Turning the nut at the back of an industrial plug should squeeze a rubber sleeve evenly onto the supply lead; this part goes between nut and sleeve. From the plug's mouth, the neck's bore is 34 mm wide and ends in a shoulder at 117 mm. The sleeve starts at that shoulder, 26 mm across, and tapers to 24.8 mm at 140 mm, then to 22.4 mm at its end, 143 mm, where it meets the nut's floor. The nut's inner cone is 29.6 mm wide at 137 mm and 22.4 mm at 143 mm, and moves toward the mouth as it is tightened. The lead must hold against a tug of 100 N, outdoors, and the plug may be rewired several times in its life. 20,000 a year.

The nut moves along the axis and the sleeve needs pressure from all round. A ring of fingers converts one into the other, and as it stands still while the nut turns, it keeps the cone from twisting the rubber inside it. The sleeve's last 3 mm stand out beyond the fingers, where the nut's floor and, as it is tightened, its cone rub the rubber and can twist it; a smear of silicone grease on the end face and the outside of those 3 mm, with none in the bore, lets it slip.

Eight slits, 15 mm long and 2.4 mm wide at the open end, divide the ring into fingers about 2 mm thick. Their tips are bevelled to the nut's cone, so each millimetre of nut travel moves them in by 0.6 mm. Unfilled polyamide is tough enough to bend again at every rewiring.

At the other end a flange, 33.6 mm across and 2.5 mm thick, centres the part in the neck and rests on the shoulder.

It is injection moulded, with blades in the cavity for the slits. The bore leans by 3° along them, so that blades and core close on each other without scraping. The gate sits on a flat sunk 0.7 mm into the flange, where its stub can't touch the neck.

The model, in CadQuery:

```python
"""Plug collet."""

import cadquery as cq

GATE_SINK = 0.7  # a flat this deep keeps a gate's stub off the piece next to it
NECK_R = 20
SLEEVE_SEAT, SLEEVE_END, SLEEVE_R = -117, -140, 12  # rubber sleeve and collet
COLLET_R, COLLET_SLIT = NECK_R - 3.2, SLEEVE_SEAT - 8
COLLET_BORE = [(SLEEVE_R, SLEEVE_END), (SLEEVE_R + 0.8, COLLET_SLIT), (SLEEVE_R + 0.9, SLEEVE_SEAT)]  # it leans 3 degrees along the slits


def turned(*points, arc=360):
    """A profile of (r, z) points, revolved about z."""
    return cq.Workplane("XZ").polyline(points).close().revolve(arc, (0, 0, 0), (0, 1, 0))


collet = turned(
    (COLLET_R, SLEEVE_SEAT),
    (COLLET_R, SLEEVE_SEAT - 2.5),
    (SLEEVE_R + 3.1, SLEEVE_SEAT - 2.5),
    (SLEEVE_R + 2.2, SLEEVE_END + 2),
    (SLEEVE_R + 1, SLEEVE_END),
    *COLLET_BORE,
)

gate_flat = (
    cq.Workplane("YZ")
    .workplane(offset=COLLET_R - GATE_SINK)
    .rect(4 * COLLET_R, -4 * SLEEVE_END)
    .extrude(NECK_R)
)

slits = (
    cq.Workplane("XY")
    .workplane(offset=SLEEVE_END)
    .polarArray(SLEEVE_R + 1, 0, 360, 8)
    .rect(6, 2.4)
    .extrude(COLLET_SLIT - SLEEVE_END, taper=1)
)

result = collet.cut(gate_flat).cut(slits)
```
